We need an end stop for a small belt-driven carriage, for the day a limit switch fails. Two work together at each end of travel. Each sits in a plain 4 mm hole, 6 mm deep, in the face of an aluminium block; the block's edges are 4.5 mm from the hole's axis on two sides, and below it the carriage's rail, which runs out from the block, comes within 4.34 mm of the axis. The carriage meets it with a flat metal face. The opening for the rail takes a corner out of that face: its edges pass 1 mm beside the hole's axis, toward the middle, and 0.5 mm above it. From 3.5 mm below the axis downward the opening is wider, and reaches 2 mm past the axis on the outer side.

Screw heads stand up to 3 mm ahead of that face and must not be the first thing to hit the block. The moving mass is up to 33.5 kg, at up to 0.8 m/s. Stop what you can in the length, and say what is left over; every millimetre here is lost from the travel at both ends. It must go in by hand, without glue, and stay in. Indoor use, 2,400 a year.

The stop has to crush, spring back and hold itself in a plain hole. A single moulding in TPU does all three, and 2,400 a year justify a mould.

The head is 8.5 mm in diameter, 0.25 mm inside the block's edges and 0.09 mm clear of the rail, and 6.5 mm long. About a quarter of it faces the carriage's opening, which leaves 43 mm² to meet metal. With the screw heads 3 mm ahead, 3.5 mm of crush remains before they touch. The front edge is rounded 2.5 mm, so contact starts on a smaller area and stiffens as the head flattens.

The stem is 4.08 mm, a light press in the 4 mm hole, and 5 mm long, so it doesn't bottom. Two barbs of 4.6 mm taper toward the tip: they go in easily and bite when pulled. TPU is soft enough to strip from the mould over them.

Full load at full speed is ½ x 33.5 x 0.8² = 10.7 J. That is more than two stops this short can be trusted with, so they are for slower mishaps. At a mean of 5 MPa, an estimate for TPU of about 85 Shore A crushed by half, each takes 5 x 43 x 3.5 = 750 N mm, or 0.75 J. The pair takes 1.5 J, which is the full load at 0.3 m/s with the motor off. At full speed some 9.2 J is left over, and the screw heads strike the block with it. The energy the stops absorb is to be tested.

The part in build123d (millimetres):

```python
"""Bumper."""

from build123d import *

EDGE = 0.4  # broken edges
BUMPER_D = 8.5
BUMPER_L = 6.5
BUMPER_R = 2.5
STEM_D = 4.08
STEM_L = 5
BARB_D, BARB_L, BARBS = 4.6, 1.8, 2


def near(sketch, *points):
    """The sketch's corners at these points."""
    return [sketch.vertices().sort_by_distance((*p, 0))[0] for p in points]


barbs = [(d / 2, (k + 1) * BARB_L - STEM_L) for k in range(BARBS) for d in (BARB_D, STEM_D)]
with BuildPart() as part:
    with BuildSketch(Plane.XZ) as section:
        Polygon((0, -STEM_L), (STEM_D / 2 - EDGE, -STEM_L), *barbs, (STEM_D / 2, 0), (BUMPER_D / 2, 0), (BUMPER_D / 2, BUMPER_L), (0, BUMPER_L), align=None)
        fillet(near(section, (BUMPER_D / 2, BUMPER_L)), BUMPER_R)
    revolve(axis=Axis.Z)

result = part.part
```
